We need something to carry the camera mast beside the arm's gearbox. Measure from the mast's axis at its foot: x to the rear, y to the right, z up.

The mast is a 21.96 mm tube. Two M4 screws, from −x and from +y, enter threads in it at z 4; the workshop pulls the mast out upwards after undoing them. The gearbox offers a flat upright face at x 28, with M4 threads at y −56, z 20 and at y −47, z 34. A bearing plate with screw heads stands out from that face, from y −76 to −42, up to z 11.9. A lead enters the mast from below. Mast and camera weigh about 0.25 kg, so a 10 g knock gives 25 N. The picture must not shake while driving. Outdoors, 150 a year.

25 N is a small load, but the mast stands well to the side of its screws, so stiffness decides. The bracket is milled from one piece of 6061: a socket, an arm and a foot plate.

The socket is 30 mm across and 18 mm high, with a 22 mm bore open at both ends for the tube and its lead. Two 4.5 mm cross holes at z 4 pass the mast's screws. The arm is about 12 mm wide and keeps the socket's full 18 mm height, so it bends little under the mast's weight. It meets the socket in 5.5 mm fillets.

The foot plate is 6 mm thick and rises to z 40 to take in the upper screw. Its lower edge is cut away up to z 12.4, which clears the bearing plate by 0.5 mm; otherwise the two would collide.

Above z 18 the plate runs on over the arm to y −25. If it ended at y −38, beside the cut's end at y −37, arm and plate would hang together by a neck 6 mm thick and only 5.6 mm high: its second moment of area would be 6 × 5.6³ / 12, about 89 mm⁴, against the arm's 12 × 18³ / 12, about 5800. Run on, the plate leaves 13 mm of metal between the two inner corners instead of 5.7, and 6 × 13³ / 12 is about 1100 mm⁴. That is still the slimmest place, but a short one.

The model, in build123d:

```python
"""Mast bracket. The origin is the foot of the mast."""

from build123d import *

WORM_MODULE = 1.25
WORM_D = 15
WHEEL_Z = 25
WORM_Y = (WORM_D + WORM_MODULE * WHEEL_Z) / 2
BOX_X = (-23, 29)
BOX_FRONT_SCREWS = [(4, 3), (-10, 12)]  # from the shoulder's axis, in the gearbox's own axes: y down, z to the right
RETAINER_W = 22
SHOULDER_X, SHOULDER_Y, SHOULDER_Z = -69, -6, 184
MAST_X = -120
MAST_Y = 53
MAST_FOOT = 160
MAST_D = 22
SOCKET_D = 30
SOCKET_H = 18
MAST_SCREW_Z = 4
BRACKET_T = 6
X, Y, Z = Vector(1, 0, 0), Vector(0, 1, 0), Vector(0, 0, 1)


def outline(points, plane=Plane.XY, radius=0):
    """A closed outline; a point's third number, or else radius, rounds that corner."""
    with BuildSketch(plane) as sketch:
        Polygon(*[p[:2] for p in points], align=None)
        for x, y, r in [(*p, radius)[:3] for p in points]:
            if r:
                fillet(sketch.vertices().sort_by_distance((x, y, 0))[0], r)
    return sketch.sketch


def panel(xs, ys, plane=Plane.XY, radius=0):
    return outline([(xs[0], ys[0]), (xs[1], ys[0]), (xs[1], ys[1]), (xs[0], ys[1])], plane, radius)


def turned(*points):
    """Half the section of a round piece, as (diameter, z) or (diameter, z, chamfer)."""
    plain, section = [Vector(p[0] / 2, p[1]) for p in points], []
    for k, p in enumerate(points):
        beside = (plain[k - 1], plain[(k + 1) % len(plain)])
        section += [plain[k] + (q - plain[k]).normalized() * p[2] for q in beside] if len(p) > 2 else [plain[k]]
    return outline([(p.X, p.Y) for p in section], Plane.XZ)


def drill(spots, along, *steps):
    """Cuts a stepped hole, given as (diameter, depth) from its mouth, into the open piece at each spot."""
    tool = Solid.revolve(turned((0, steps[0][1]), *steps, (0, steps[-1][1])).face(), 360, Axis.Z)
    add([Plane(spot, z_dir=along).location * tool for spot in spots], mode=Mode.SUBTRACT)


def plain(d, depth):
    return (d, 0), (d, depth)


def seat(d, depth, lead=0.5):
    return (d + 2 * lead, 0), (d, lead), (d, depth)


BRACKET_FACE = SHOULDER_X + BOX_X[0] - MAST_X
BRACKET_RELIEF = SHOULDER_Z - WORM_Y + RETAINER_W / 2 + 0.5 - MAST_FOOT
BRACKET_SCREWS = [(SHOULDER_Y + z - MAST_Y, SHOULDER_Z - y - MAST_FOOT) for y, z in BOX_FRONT_SCREWS]

face, back, near = BRACKET_FACE, BRACKET_FACE - BRACKET_T, BRACKET_SCREWS[0][0] - 6
with BuildSketch() as plan:
    add(outline([(face, near), (face, -22, 8), (5, 5), (-4, -4), (back, -33, 6), (back, near)]))
    Circle(SOCKET_D / 2)
    fillet([v for v in plan.vertices() if abs(Vector(v).length - SOCKET_D / 2) < 0.01 and v.Y < -1], 5.5)
with BuildPart() as bracket:
    extrude(plan.sketch, amount=SOCKET_H)
    extrude(panel((back, face), (near, -25), Plane.XY.offset(SOCKET_H)), amount=BRACKET_SCREWS[1][1] + 6 - SOCKET_H)  # runs on over the arm, which would else hang by a thin neck
    extrude(panel((0, face), (near, -37)), amount=BRACKET_RELIEF, mode=Mode.SUBTRACT)  # clears the worm's retainer
    drill([(0, 0, SOCKET_H)], -Z, *seat(MAST_D, SOCKET_H))
    drill([(back, y, z) for y, z in BRACKET_SCREWS], X, *plain(4.5, BRACKET_T))
    drill([(-SOCKET_D / 2, 0, MAST_SCREW_Z)], X, *plain(4.5, 5))
    drill([(0, SOCKET_D / 2, MAST_SCREW_Z)], -Y, *plain(4.5, 5))

result = bracket.part
```
